The heater's ratings must stay readable for its whole life in a switch cabinet. They go on the plastic cap at the very top, where the fitter looks down on them.

The cap's top is 60.6 x 11 mm. Its long edges are rounded to 0.6 and its ends to 0.8, which leaves a flat of about 59 x 9.8, centred. Warm air rises past both sides, and the cap sits on metal that may reach 110 °C. Dew is possible while the heater is off. There is no mechanical load except wiping. We need 20,000 a year, delivered blank for printing.

Heat and dew rule out paper. Polyester film stands 110 °C and does not swell, and at 0.1 mm it lies flat without a step that a cloth could catch. Plain film has no grip of its own and nothing else holds it on the cap, so it has a permanent acrylic adhesive on its back, rated for at least 110 °C and for damp. The 0.1 mm counts film and adhesive together, and the model shows them as one sheet. The labels come on a release liner, which is peeled off at fitting and isn't counted.

The size follows from the flat. An outline of 54 x 8.5 leaves 2.5 mm at each end and 0.65 mm along each side. A label placed slightly off still keeps clear of the rounded edges, where it would start to lift. The corners are rounded to 1 mm for the same reason: a square corner peels first. A simple steel-rule die cuts that outline through film and adhesive, down to the liner.

The part in FreeCAD (millimetres):

```python
"""Label."""

import FreeCAD as App
import Part
from FreeCAD import Vector

LABEL_W, LABEL_L, LABEL_T = 8.5, 54, 0.1  # film and adhesive together, without the liner

label = Part.makeBox(LABEL_W, LABEL_L, LABEL_T, Vector(-LABEL_W / 2, -LABEL_L / 2, 0))
corners = [
    e for e in label.Edges
    if abs(e.Vertexes[0].Z - e.Vertexes[1].Z) > LABEL_T / 2
]
label = label.makeFillet(1, corners)

result = label
Part.show(result)
```
